- Carries a sheet-steel valve box on a moving robot arm, and holds the fittings inside it.
- Datum: the middle of the box's underside; x lengthwise.
- Box: 326 x 196 mm outside, floor 1.5 mm thick, about 4 kg with contents. It is centred on the datum.
- Support from below: four spacer sleeves, 12 mm across, with M6 screws at x -2 and 86, y -26 and 40 mm.
- Fittings: an ejector with M3 screws at x -8 and 88, y -62 mm; terminals with M3 screws at x -118 and -22, y 20 mm. They are screwed down from inside the box, through its floor. Nuts underneath can't be reached.
- Swinging loads: about three times the box's weight, 120 N.
- Indoor factory air.
- 400 needed yearly.

The four sleeves stand in an area of only 88 x 66 mm, while the box is 326 mm long. A plate between them spreads the load under the thin floor. The same plate can hold the M3 threads: 3 mm of steel gives six turns, where the floor alone would give three.

It is 300 x 188 mm with 6 mm corners, so it backs nearly the whole floor and stays hidden under the box. If half of the 120 N acts 80 mm beyond the sleeves, the stress is 60 x 80 / (188 x 3² / 6) = 17 MPa, far below what S235 stands.

Everything lies in one plane, so the outline and four 6.6 mm holes are laser-cut and the four M3 are tapped. Tumbling takes off the burrs, and zinc plating keeps rust away.

CAD program (CadQuery, mm):

```python
"""Box plate. Its underside lies on z = 0; the brief's datum, the middle of the box's underside, is at z = 3."""

import cadquery as cq

CLEAR = {3: 3.4, 4: 4.5, 5: 5.5, 6: 6.6, 8: 9, 10: 11, 12: 13.5, 16: 18}

BOX_RIBS = (72, 160)
BOX_PLATE_THICK = 3
BOX_AT = (74, 0)
BOX_HOLES = [(x - BOX_AT[0], y - BOX_AT[1]) for x in BOX_RIBS for y in (-26, 40)]
EJECTOR_AT = (40, -62)
TERMINALS_AT = (-70, 20)
FITTING_THREADS = [(x + k, y) for x, y in (EJECTOR_AT, TERMINALS_AT) for k in (-48, 48)]

result = (
    cq.Workplane("XY")
    .box(300, 188, BOX_PLATE_THICK, centered=(True, True, False))
    .edges("|Z")
    .fillet(6)
    .faces(">Z")
    .workplane(origin=(0, 0, 0))
    .pushPoints(BOX_HOLES)
    .hole(CLEAR[6])
    .pushPoints(FITTING_THREADS)
    .hole(3)
)
```
